This shaft brings a hydraulic motor's torque through a disc brake into a gearbox. One design serves two positions; 80 a year.

Zero is the brake housing's foot, positive toward the motor.
- **Gear, -33 to -23:** meshes at module 2, 20 degrees, with 50 teeth at 67 mm centres in one position and 36 teeth at 53 mm in the other.
- **Needle bearing, -13 to -1:** for a 20 mm journal, without an inner ring.
- **Ball bearing, 4.5 to 11.5:** 17 mm bore. It must locate the shaft both ways.
- **Brake hub, 13.6 to 24.5:** hexagon hole, 14.06 mm across flats.
- **Motor shaft:** hexagon, 10 mm across flats, reaching in to station 9. It must slide out when the motor is removed.

The motor gives 10.7 N m and the brake holds up to 20 N m. Everything runs in oil.

Both centre distances ask for 17 teeth, so one pinion fits both places. I make it in one piece with the shaft: the teeth need a hard surface, and so does the 20 mm journal, on which the needles run directly. Case-hardened 16MnCr5 gives both over a tough core.

The pinion overhangs the needle bearing. At 20 N m the tooth load is about 1.25 kN, and 15 mm away at the bearing's edge it bends the hollow journal to only 29 MPa.

The tight place is the brake hub's seat, a 14 mm hexagon outside with the motor's 10 mm hexagon inside. The wall is about 2 mm. Taken as a tube of 14 by 11.6 mm, it sees 70 MPa at 20 N m.

The ball bearing is held between the journal's shoulder and a circlip in a 16.2 mm groove. From the pinion's end the bore is 13 mm as far as -8, wider than the hexagon's corners, so the broach cuts only the rest. The shaft is turned, hobbed, hardened, and ground on both journals.

The part in build123d (millimetres):

```python
"""Pinion shaft."""

import math
from collections import namedtuple
from build123d import *

Step = namedtuple("Step", "d to d_end pitch ground")  # one length of a turned piece, up to the station "to"
Turned = namedtuple("Turned", "start outside inside edge", defaults=((), 0.5))
Gear = namedtuple("Gear", "module teeth start end")


def plain(d, to):
    return Step(d, to, d, 0, False)


def ground(d, to):
    return Step(d, to, d, 0, True)


def polar(radius, angle, centre=(0, 0)):
    return centre[0] + radius * math.cos(math.radians(angle)), centre[1] + radius * math.sin(math.radians(angle))


def tip(gear):
    return gear.module * (gear.teeth + 2)


PINION = Gear(2, 17, -33, -23)  # from the brake housing's foot
PRESSURE_ANGLE = 20
BACKLASH = 0.05  # modules off each gear's tooth
B6903 = (17, 30, 7)
HK2012 = (20, 26, 12)
HEXAGON = 10
BRAKE_HEXAGON = 14
HEXAGON_PLAY = 0.06
SPLINE = Gear(1, 22, 1.6, 12.5)  # from the foot of the stack
BRAKE_STACK_AT = 12
BRAKE_SPIGOT = 14
PINION_BEARING_AT = 4.5
BRAKE_HUB_FROM, BRAKE_HUB_TO = BRAKE_STACK_AT + SPLINE.start, BRAKE_STACK_AT + SPLINE.end
PINION_SHAFT = Turned(PINION.start, [plain(tip(PINION), PINION.end), ground(HK2012[0], PINION_BEARING_AT), ground(B6903[0], PINION_BEARING_AT + B6903[2]), plain(16.2, 12.6),
                                     plain(16.9, BRAKE_HUB_FROM), plain(16.1, BRAKE_HUB_TO)], [plain(13, -8), plain(HEXAGON + 0.05, BRAKE_HUB_TO)], 0.3)


def side_of(start, steps):
    """The corners (radius, station) along one side of a turned piece."""
    points = []
    for step in steps:
        points += [(step.d / 2, start), (step.d_end / 2, step.to)]
        start = step.to
    return points


def outline_of(turned):
    """The half section of a turned piece, anticlockwise, with its square outer corners broken."""
    inside = side_of(turned.start, turned.inside) or [(0, turned.start), (0, turned.outside[-1].to)]
    ring = side_of(turned.start, turned.outside) + inside[::-1]
    ring = [Vector(p) for p, before in zip(ring, ring[-1:] + ring) if math.dist(p, before) > 1e-6]
    ring = [b for a, b, c in zip(ring[-1:] + ring, ring, ring[1:] + ring[:1]) if (b - a).normalized().dot((c - b).normalized()) > -0.999 and not (a.X == b.X == 0 == c.X)]
    points = []
    for a, b, c in zip(ring[-1:] + ring, ring, ring[1:] + ring[:1]):
        come, go = b - a, c - b
        size = min(turned.edge, 0.4 * come.length, 0.4 * go.length)
        if b.X > 0 and size > 0.12 and come.normalized().cross(go.normalized()).Z > 0.99:
            points += [b - come.normalized() * size, b + go.normalized() * size]
        else:
            points.append(b)
    return [(p.X, p.Y) for p in points]


def half_section(turned):
    with BuildSketch(Plane.XZ) as half:
        Polygon(*outline_of(turned), align=None)
    return half.sketch


def round_room(centre, d, low, high):
    return Solid.make_cylinder(d / 2, high - low, Plane((*centre, low)))


def half_tooth(pitch_r, thickness, r):
    """Half the angle that an involute tooth takes at radius r, in degrees."""
    pressure = math.radians(PRESSURE_ANGLE)
    there = math.acos(min(1, pitch_r * math.cos(pressure) / r))
    return math.degrees(thickness / (2 * pitch_r) + math.tan(pressure) - pressure - math.tan(there) + there)


def teeth(gear, addendum=1.0, dedendum=1.25, backlash=BACKLASH):
    """The face of an involute wheel with a tooth on +X, at the start of its teeth."""
    m, pitch_r, step = gear.module, gear.module * gear.teeth / 2, 360 / gear.teeth
    root, top = pitch_r - dedendum * m, pitch_r + addendum * m
    low = max(root, pitch_r * math.cos(math.radians(PRESSURE_ANGLE)))
    flank = [(r, half_tooth(pitch_r, m * (math.pi / 2 - backlash), r)) for r in (low, (low + top) / 2, top)]
    foot, crest, edges = flank[0][1], flank[2][1], []
    for k in range(gear.teeth):
        a = k * step
        edges += [Edge.make_three_point_arc(*[polar(r, a + side * half) for r, half in flank]) for side in (-1, 1)]
        edges += [Edge.make_line(polar(root, a + side * foot), polar(low, a + side * foot)) for side in (-1, 1) if low > root]
        edges += [Edge.make_three_point_arc(polar(top, a - crest), polar(top, a), polar(top, a + crest)),
                  Edge.make_three_point_arc(polar(root, a + foot), polar(root, a + step / 2), polar(root, a + step - foot))]
    return Pos(0, 0, gear.start) * Face(Wire(edges))


def tooth_gaps(gear):
    """What the hob takes from a blank."""
    outside = Face(Wire.make_circle(tip(gear) / 2 + gear.module, Plane((0, 0, gear.start))), [teeth(gear, 1.1).outer_wire()])
    return Solid.extrude(outside, (0, 0, gear.end - gear.start))


def hexagon(across, low, high):
    with BuildPart() as prism:
        with BuildSketch(Plane.XY.offset(low)):
            RegularPolygon(across / 2, 6, major_radius=False)
        extrude(amount=high - low)
    return prism.part


def round_hexagon(across, low, high):
    """What the mill takes from a shaft, to leave a hexagon on it."""
    return round_room((0, 0), 2 * across, low, high) - hexagon(across, low, high)


def turned_piece(turned, *cuts):
    """A turned piece, less the features that are cut into it afterwards."""
    with BuildPart() as piece:
        revolve(half_section(turned), Axis.Z)
        for cut in cuts:
            add(cut, mode=Mode.SUBTRACT)
    return piece.part


result = turned_piece(PINION_SHAFT, tooth_gaps(PINION), round_hexagon(BRAKE_HEXAGON, BRAKE_HUB_FROM, BRAKE_HUB_TO), hexagon(HEXAGON + HEXAGON_PLAY, -BRAKE_SPIGOT, BRAKE_HUB_TO))
```
